We need a housing for the circuit board that reads the arm's motor angles. It sits on the side wall of the connector box at the robot's foot, indoors, among dust and paint drips.

Take the middle of the housing's seat on that wall as datum. The wall is 6 mm thick and has four M5 threads at ±66 mm across and ±65 mm up. The board, 110 wide and 100 high, stands 30 mm off the wall with its middle 18 mm above the datum. Its cables arch to 60 mm off the wall and leave through a 30 mm hole in it, 52 mm below the datum, whose rubber bush is 36 mm across. A data socket with an M16 thread and a lock nut of 24 mm across flats enters through the rear side, 70 mm off the wall and 39 mm above the datum. A flat 3 mm lid closes the outer end.

Stay within 170 × 180 mm on the wall. We build 400 a year.

The housing is a plain tube round the board, with the same section from wall to lid. That suits an extrusion: 6063-T6, sawn to length, drilled once and painted.

The section is 150 × 160 mm with 5 mm walls. A boss in each corner, 11 × 17 mm, carries a screw port. The board reaches 55 mm from the middle and the bosses begin at 59, so it passes between them with 4 mm to spare.

The ports are 6.5 mm wide for M5 screws, which leaves room for the extrusion's scatter, and at least 3.7 mm of metal stays round them. Long screws run through lid and housing into the wall, so the housing needs no thread of its own. Its length of 111 mm, with 3 mm of lid and 6 mm of thread, adds up to a stock screw length of 120 mm. It also clears the cables and the socket.

The only cross hole is 16.5 mm, for the data socket.

The model, in build123d:

```python
"""Resolver box."""

import math
from functools import cache
from typing import NamedTuple
from build123d import *

class Cut(NamedTuple):
    """Machined features of one size. They open toward `way` at `level`; `at` holds their other two coordinates."""
    kind: str  # drill, tap, ream, spot (flat bottom), bore, or pocket (`at` is then its outline)
    d: float
    depth: float
    way: str
    level: float
    at: list = [(0, 0)]
    fine: float = 0  # a tap's pitch, if not the coarse one
    frame: Location = Location()  # for a hole that lies askew
    sealed: bool = False  # a bore whose mouth leads a seal in
    chip_room: float = 3  # pitches of drilled hole under a tap

    @property
    def pitch(self):
        return self.fine or PITCH[self.d]

    @property
    def mouths(self):
        return [self.frame * on(self.way, self.level, p) for p in self.at]


def polar(r, angle, centre=(0, 0)):
    return centre[0] + r * math.cos(math.radians(angle)), centre[1] + r * math.sin(math.radians(angle))


def corners(u, v, centre=(0, 0)):
    return [(centre[0] + i * u, centre[1] + j * v) for i, j in ((1, -1), (1, 1), (-1, 1), (-1, -1))]


def oblong(width, height, r, centre=(0, 0)):
    """A rounded rectangle. Outlines are circles (u, v, r) that a band runs round, anticlockwise; a negative r is hollow."""
    return [(*p, r) for p in corners(width / 2 - r, height / 2 - r, centre)]


LEAD_IN = 0.5
SEAL_LEAD, SEAL_LEAD_ANGLE = 4, 20  # the cone over which a seal or a ring of needles slides on
SEAL_FLARE = SEAL_LEAD * math.tan(math.radians(SEAL_LEAD_ANGLE))
PITCH = {3: 0.5, 4: 0.7, 5: 0.8, 6: 1, 8: 1.25, 10: 1.5, 12: 1.75, 16: 2, 20: 2.5, 24: 3}
BOX = (360, 192, 180, 6)  # connector box: width, height, length, wall
PORT_THREAD = 16
RDC = (150, 160, 111, 5)  # resolver box
RDC_AT = (-585, 96)
RDC_SCREWS = corners(66, 65, RDC_AT)
RDC_PORT = 6.5  # for M5, with room for the extrusion's scatter
DATA_SOCKET = (-250, 135)
WAY = {s + n: Vector(*(float(s + "1") * (n == m) for m in "XYZ")) for s in "+-" for n in "XYZ"}


def point(way, level, at=(0, 0)):
    """The point at `level` along an axis whose other two coordinates are `at`."""
    xyz = list(at[:2])
    xyz.insert("XYZ".index(way[-1]), level)
    return Vector(*xyz)


def on(way, level, at=(0, 0), turn=0):
    """A place whose z points along `way`."""
    return Plane(point(way, level, at), x_dir=(0, 1, 0) if way[1] == "X" else (1, 0, 0), z_dir=WAY[way]).location * Rot(0, 0, turn)


def band(outline, axis="Z", level=0):
    """The face inside an outline of circles, square to an axis."""
    return Face(Wire(band_edges(outline, axis, level)))


def band_edges(outline, axis="Z", level=0):
    circles = [(*c, 0)[:3] for c in outline]
    normals = [math.degrees(math.atan2(b[1] - a[1], b[0] - a[0]) - math.acos((a[2] - b[2]) / math.dist(a[:2], b[:2]))) for a, b in zip(circles, circles[1:] + circles[:1])]
    touch = lambda c, angle: point(axis, level, polar(c[2], angle, c))
    edges = []
    for k, c in enumerate(circles):
        before, after = normals[k - 1], normals[k]
        sweep = (after - before) % 360 if c[2] > 0 else -((before - after) % 360)
        if c[2]:
            edges.append(Edge.make_three_point_arc(touch(c, before), touch(c, before + sweep / 2), touch(c, after)))
        edges.append(Edge.make_line(touch(c, after), touch(circles[(k + 1) % len(circles)], after)))
    return edges


def seal_lead(d, top=0):
    """(radius, z) down the mouth of a bore that takes a seal."""
    return [(d / 2 + SEAL_FLARE, top), (d / 2, top - SEAL_LEAD)]


def drilled(cut):
    """Diameter and full depth of the drilled hole, which a tap or reamer may follow."""
    if cut.kind == "tap":
        return round(cut.d - cut.pitch + 0.001, 1), cut.depth + cut.chip_room * cut.pitch
    return (cut.d - 0.3, cut.depth + 1) if cut.kind == "ream" else (cut.d, cut.depth)


def machine(cuts):
    """Takes holes, seats and pockets out of the part. Drilled holes end in the drill's point."""
    batches = []
    for cut in cuts:
        if cut.kind == "pocket":
            extrude(band(cut.at, cut.way, cut.level), cut.depth, dir=-WAY[cut.way], mode=Mode.SUBTRACT)
            continue
        r, (core, deep) = cut.d / 2, drilled(cut)
        side = [(r + LEAD_IN, 0), (r, -LEAD_IN), (r, -deep)] if cut.kind == "bore" else [(r, 0), (r, -deep)]
        if cut.sealed:
            side[:2] = seal_lead(cut.d)
        if cut.kind in ("tap", "ream"):
            r, sized = core / 2, cut.depth if cut.kind == "tap" else deep
            side[-1:] = dict.fromkeys([(cut.d / 2, -sized), (r, -sized), (r, -deep)])
        tip = r * math.tan(math.radians({"drill": 20, "tap": 20, "ream": 31}.get(cut.kind, 0)))
        tool = Solid.revolve(band([(0, 0), *side, (0, -deep - tip)], "Y"), 360, Axis.Z)
        for mouth in cut.mouths:
            hole = mouth * Rot(0, 0, 10) * tool
            box = hole.bounding_box().wrapped
            box.Enlarge(0.1)
            batch = next((batch for batch in batches if all(box.IsOut(other) for _, other in batch)), None)
            batches.append([(hole, box)]) if batch is None else batch.append((hole, box))
    for batch in batches:  # holes of one batch don't touch each other
        add([hole for hole, _ in batch], mode=Mode.SUBTRACT, clean=False)


def blank(outline, *holes, windows=()):
    """A flat blank with round holes (diameter, places) and windows."""
    inner = [Wire.make_circle(d / 2, Plane((*p, 0))) for d, places in holes for p in places]
    return Face(band(outline).outer_wire(), inner + [band(w).outer_wire() for w in windows])


def box_hollow(box, boss):
    """The inside of an extruded box, with a boss for a screw in each corner."""
    u, v = box[0] / 2 - box[3], box[1] / 2 - box[3]
    corner = [(u - 3, v - boss[1] - 3, 3), (u - boss[0] + 5, v - boss[1] + 5, -5), (u - boss[0] - 3, v - 3, 3)]
    half = corner + [(-a, b, r) for a, b, r in corner[::-1]]
    return half + [(-a, -b, r) for a, b, r in half]


def centred(places, centre):
    return [(u - centre[0], v - centre[1]) for u, v in places]


RDC_PROFILE = blank(oblong(*RDC[:2], 6), (RDC_PORT, centred(RDC_SCREWS, RDC_AT)), windows=[box_hollow(RDC, (11, 17))])
RDC_CUTS = [Cut("drill", PORT_THREAD + 0.5, RDC[3] + 1, "-X", -RDC[0] / 2, [(DATA_SOCKET[1] - RDC_AT[1], -BOX[0] / 2 - DATA_SOCKET[0])])]


@cache
def make_resolver_box():
    with BuildPart() as box:
        extrude(RDC_PROFILE, RDC[2], dir=(0, 0, 1))
        machine(RDC_CUTS)
    return box.part


result = make_resolver_box()
```
